Your part hooks over a lunch box's lid and holds it down, pulled by a lever below. Put the datum on the axis of the lever's cross tube with the latch shut, x outward, z up.

- The tube has a 2.6 mm bore and is 16.7 mm long. The part must turn in it, and be fitted after the tube is fixed.
- The lid's ridge has a rounded top of 3 mm radius, centred at x = -4.4, z = 28.5. Behind it the lid lies at z = 25.5.
- Between them the box's rim and seal stand out to x = 0.6, from z = 20 to 28.5.
- The lever is 15.4 mm wide. Its pivot pin, at z = 10.5, is 17.5 mm long.

Aim for a pull of about 140 N, and take up height errors of around half a millimetre without any other spring. The lever passes dead centre on closing, which adds 0.2 mm of stretch. Design for 3,000 closings and daily dishwashing; 200,000 a year.

With no other spring, the part itself must flex, so it is bent from one 2.3 mm wire. A straight run from tube to ridge would cut through the rim. Each leg therefore has a knee, set 5.8 mm out from the tube, which clears the seal by about 1.3 mm and is also where the wire bends.

At 70 N a leg, 9.1 mm off the line of pull, the knee sees 70 x 9.1 / 1.19 = 535 MPa before curvature is counted. Soft wire would set, so I use 301 spring wire, stress relieved after forming. The wire former bends the knees 6° further than they sit, to give the pull. Their life must be tested.

The legs stand about 23 mm apart at the feet and 28 mm at the knees, clear of the lever and its pin. Two hooks wrap the ridge, joined by a crossbar 1.5 mm above the lid. The ends turn inward with 4 mm between them, so the legs can be spread and sprung into the tube.

The part in CadQuery (millimetres):

```python
"""Bail. Spring wire hook; its ends lie on the y axis."""

from math import cos, radians, sin, tan
import cadquery as cq

RIDGE, RIDGE_R = cq.Vector(0.5, 58), 3
SLEEVE = cq.Vector(4.9, 29.5)
WIRE_D, WIRE_R, KNEE_R, SHOULDER_R, CROOK_R = 2.3, 3.5, 4.5, 5, 4
KNEE, CROWN_L, NOSE_L, NOSE_SLOPE = cq.Vector(11, 52), 7, 5.5, 55
FOOT_W, KNEE_W, HOOK_W, BAR_W = 22, 28, 25, 21
END_GAP = 4  # between the wire's ends inside the sleeve
BAIL_RADII = [r for way in (1, -1) for r in (WIRE_R, KNEE_R, SHOULDER_R, CROOK_R, WIRE_R)[::way]]


def polar(length, angle):
    return cq.Vector(length * cos(radians(angle)), length * sin(radians(angle)))


def bail_corners():
    """The wire's corners from end to end: foot, knee, shoulder, crook over the ridge, crossbar, and back."""
    crook = RIDGE + polar((RIDGE_R + WIRE_D / 2) / cos(radians(NOSE_SLOPE / 2)), 90 + NOSE_SLOPE / 2)
    side = [(SLEEVE, END_GAP), (SLEEVE, FOOT_W), (KNEE, KNEE_W), (crook + cq.Vector(CROWN_L, 0), HOOK_W),
            (crook, HOOK_W), (crook - polar(NOSE_L, NOSE_SLOPE), BAR_W)]
    return [cq.Vector(p.x - SLEEVE.x, -way * width / 2, p.y - SLEEVE.y) for way in (1, -1) for p, width in side[::way]]


def rounded_wire(corners, radii):
    """An open polyline in space with an arc at each inner corner."""
    edges, start = [], corners[0]
    for before, corner, after, radius in zip(corners, corners[1:], corners[2:], radii):
        u, v = (before - corner).normalized(), (after - corner).normalized()
        half = u.getAngle(v) / 2
        arc_start = corner + u * (radius / tan(half))
        arc_mid = corner + (u + v).normalized() * (radius / sin(half) - radius)
        arc_end = corner + v * (radius / tan(half))
        edges.append(cq.Edge.makeLine(start, arc_start))
        edges.append(cq.Edge.makeThreePointArc(arc_start, arc_mid, arc_end))
        start = arc_end
    edges.append(cq.Edge.makeLine(start, corners[-1]))
    return cq.Wire.assembleEdges(edges)


wire = rounded_wire(bail_corners(), BAIL_RADII)
bail = (
    cq.Workplane("XZ", origin=(0, -END_GAP / 2, 0))
    .circle(WIRE_D / 2)
    .sweep(wire, transition="transformed")
)

result = bail
```
